One upright fitting under a laminator's platen gathers the air from two vacuum galleries and leads it down to the main valve. Depths are from the underside of the platen's backing plate, along the fitting's axis.

- At the top it meets a hole of 99 mm in the backing.
- At the bottom it joins a flange ring with a bore of 99, whose upper face lies 363 deep. A valve of 9.5 kg hangs from that.
- A pipe of 76.1 from the far gallery comes in level, 280 deep, and its square end stops 35 from the axis.
- An air valve with thread G1 1/4 (pitch 2.309) and a gauge with G1/4 enter 165 deep, on opposite sides, each a quarter turn from the pipe. Both seal on a plane.
- A beam stands 145 from the axis.
- Inside, the pressure falls below 100 Pa. The fitting gets up to 180 °C hot and meets acetic acid vapour.
- Build rate: 360 a year.

Five connections meet in one short tube, and each is a possible leak. Hollow bar, 130 outside and 99 inside, takes them all without added bosses.

**Wall.** Outside air stresses it by only 0.1 x 65 / 15.5 = 0.4 N/mm². The threads need the thickness. Valve and gauge sit on flats milled 60 from the axis, where at least 10.5 of wall remains. That is over four turns of the G1 1/4 thread. An ordinary pipe wall of 4 would give fewer than two.

**Bore.** It stays at 99 from the backing to the flange. What narrows the pump's way most is the side pipe's end: it stands up to 14.5 into the bore and covers 9% of it, a small loss.

**Side pipe.** A hole of 77 takes the 76.1 pipe for welding. Such pipe is made to ±1% and may measure 76.9, 0.4 too much for a hole of 76.5. The pipe's other end is welded into the backing, whose designer is asked for a hole of 77 there too.

**Lower end.** A neck of 108, 28 long, leaves a wall of 4.5, which is welded to the flange from inside.

The round shape is turned, then flats and ports are milled. S235 welds tightly to backing, pipe and flange. It stays bare, so attack by the acid must be watched.

The part in build123d (millimetres):

```python
"""Vacuum drop. Takes both galleries to the main valve; its neck is welded to the flange from inside.

z points up from the flange's underside, 375 below the backing. Names in capitals that end in _Z are heights above the floor.
"""

from build123d import *

PASS_Z = 1000
PLATEN_T = 50
BACKING_T = 15
PLATEN_Z = PASS_Z - PLATEN_T
BACKING_Z = PLATEN_Z - BACKING_T
CROSS_SOCKET = 77  # pipe of 76.1 may measure 76.9
CROSS_PIPE_Z = 655
ISO_D = 130
ISO_T = 12
ISO_NECK = 108
ISO_BORE = 99
ISO_NECK_L = 40
DROP_Z = 560
DROP_PORT_Z, DROP_FLATS, DROP_FLAT_L = 770, 120, 64
G114 = 41.9
G14 = 13.2
CUT = Mode.SUBTRACT
LEAD_IN = 1


def span(size, middle=0):
    return middle - size / 2, middle + size / 2


def block(xs, ys, zs, mode=Mode.ADD):
    """A box between two values on each axis."""
    with Locations(tuple(sum(ends) / 2 for ends in (xs, ys, zs))):
        Box(*(abs(b - a) for a, b in (xs, ys, zs)), mode=mode)


def axis_ends(*place):
    return [Vector(*(v[k] if isinstance(v, tuple) else v for v in place)) for k in (0, 1)]


def rod(d, x, y, z, mode=Mode.ADD):
    """A cylinder along the one axis that is given as (from, to)."""
    start, end = axis_ends(x, y, z)
    with Locations(Plane((start + end) / 2, z_dir=end - start)):
        Cylinder(d / 2, (end - start).length, mode=mode)


def drill(d, x, y, z):
    rod(d, x, y, z, CUT)


def tap(d, x, y, z):
    """A thread at its major diameter, with a lead-in at the end named first."""
    mouth, end = axis_ends(x, y, z)
    drill(d, x, y, z)
    with Locations(Plane(mouth, z_dir=end - mouth)):
        Cone(d / 2 + LEAD_IN, d / 2 - LEAD_IN, 2 * LEAD_IN, align=(Align.CENTER, Align.CENTER, Align.MIN), mode=CUT)


port_z = DROP_PORT_Z - DROP_Z
with BuildPart() as drop:
    rod(ISO_D, 0, 0, (ISO_NECK_L, BACKING_Z - DROP_Z))
    rod(ISO_NECK, 0, 0, (ISO_T, ISO_NECK_L))
    drill(ISO_BORE, 0, 0, (0, BACKING_Z - DROP_Z))
    drill(CROSS_SOCKET, (0, ISO_D), 0, CROSS_PIPE_Z - DROP_Z)
    for side, thread in ((-1, G114), (1, G14)):  # the air valve and the gauge seal on flats
        block(span(ISO_D), (side * DROP_FLATS / 2, side * ISO_D), span(DROP_FLAT_L, port_z), CUT)
        tap(thread, 0, (side * DROP_FLATS / 2, 0), port_z)

result = drop.part
```
